Owners lift the main brush out of our robot vacuum to cut hair off it. This piece carries the bearing at its free end and comes out with it.

Measure along the axis from the shoulder that the bearing's inner ring rests on, away from the brush.
- Bearing: 623, 3 x 10 x 4 mm, from 0 to 4 mm. Its pin ends at 4.5 mm.
- The brush's end cap, 24.5 mm across, spins at -1 mm.
- Housing pocket, in ABS: open downward, 13.5 mm wide at its mouth and 13.1 mm at its roof, which is 6.55 mm above the axis. It runs from 3.7 to 11.6 mm; ahead of it lies the brush's wider chamber.
- The removable guard supports the piece from 6.48 mm below the axis, and has a post behind it at 7.3 mm.

It must not turn in the pocket. The load is up to 13 N at 1,230 rpm, in dust and hair. Volume: 60,000 a year.

A square block drops into the pocket from below and can't turn, so it needs no screw or clip. It is 13 mm square with 3 mm corners, and the guard keeps it up from underneath, with about 0.1 mm of play.

It runs from -0.5 to 7.2 mm. That leaves 0.5 mm to the spinning cap and 0.1 mm to the guard's post, which keeps it from walking off the bearing.

The bearing is pressed into a 9.95 mm bore against a step at 4 mm. Behind the step an 8 mm recess clears the inner ring and the pin's end. The far end is closed by 1.6 mm of plastic, so hair can't reach the bearing from there. The end toward the brush is open, though, and a plain 623 has no seals: dust and fine hair would get in and wear it out. So the bearing is a 623-2RS, which has the same size and a rubber seal on each side.

The wall beside the bearing is only 1.5 mm and stays stretched by the press fit. ABS could crack there in time, with bearing oil about. Acetal doesn't mind the oil, and it slides easily out of the ABS pocket.

The model, in CadQuery:

```python
"""Bearing holder. z = 0 is its end toward the brush, at -0.5 mm from the bearing's shoulder; +z points away from the brush."""

import cadquery as cq

THIN = 1.6
DRAFT = 0.6
GRIP = 0.05
HOLDER = (71.0, 78.7)
HOLDER_W = 13.0

length = HOLDER[1] - HOLDER[0]
outline = cq.Sketch().rect(HOLDER_W, HOLDER_W).vertices().fillet(3).reset()

result = (
    cq.Workplane("XY")
    .placeSketch(outline)
    .extrude(length, taper=DRAFT)
    .faces("<Z")
    .workplane(origin=(0, 0, 0))
    .cboreHole(8, 10 - GRIP, 4.5, depth=length - THIN)  # 623-2RS bearing, sealed against dust and hair
)
```
